Seven loose cores of 1.5 mm pass through the middle of a robot arm's joint, whose motor shaft spins round them at up to 800 rpm. Design the guard between them. It also carries the magnet ring that reports the joint's angle, so it turns with the output.

All positions are along the axis from the output face. The output hub has a 14.04 mm bore from -4 to 27 mm. The motor shaft's bore is 15 mm, from 40 to 108.3 mm. The magnet ring, with a 14.04 mm bore, sits from 108.6 to 110.1 mm. A circuit board begins at 115.5 mm.

The cores are threaded with their contacts already crimped on, and twist by up to 170° each way. The inside is dry nitrogen. 90 a year.

A plain length of drawn aluminium tube does the whole job, sawn, deburred and, where the bar is over size, turned at its ends. It carries only a light magnet ring and some wire.

The 14 mm outside slips into hub and ring with 0.04 mm for adhesive. Drawn tube can be nearly 0.1 mm over size and would then not enter, so each bar is measured. If it is over 14.00 mm, the ends are turned down to that: 27 mm long for the hub and 4 mm for the ring. It leaves 0.5 mm all round inside the spinning shaft. A 1 mm wall gives a 12 mm bore. The seven cores fill 12 of its 113 mm², so crimped contacts pass and the cores can twist freely.

The tube starts at the output face and is bonded over 27 mm of the hub, which keeps its free end in line. At 111.8 mm long, it stands 1.7 mm past the magnet ring and stops 3.7 mm short of the board.

The model, in CadQuery:

```python
"""Large cable tube."""

import cadquery as cq

cross = (70, 100, 13)
cup_l = 32
nose_z = 7
inner_clamp_t = 3
spline_lip = 3
rotor_bearing = (20, 32, 7)
stator_l = 18
cable_tube_d, cable_tube_bore = 14, 12
brake_t = 12
cross_end = nose_z + cross[2]
cup_z = cross_end + inner_clamp_t
case_z = cup_z + cup_l
front_bearing_z = case_z + spline_lip + 1.5
stator_z = front_bearing_z + rotor_bearing[2] + 1
shield_z = stator_z + stator_l + 0.5
brake_z = shield_z + rotor_bearing[2] + 1.5
encoder_z = brake_z + brake_t + 0.3
cable_tube_l = encoder_z + 5

tube = (
    cq.Workplane("XY")
    .circle(cable_tube_d / 2)
    .circle(cable_tube_bore / 2)
    .extrude(cable_tube_l)
)

result = tube
```
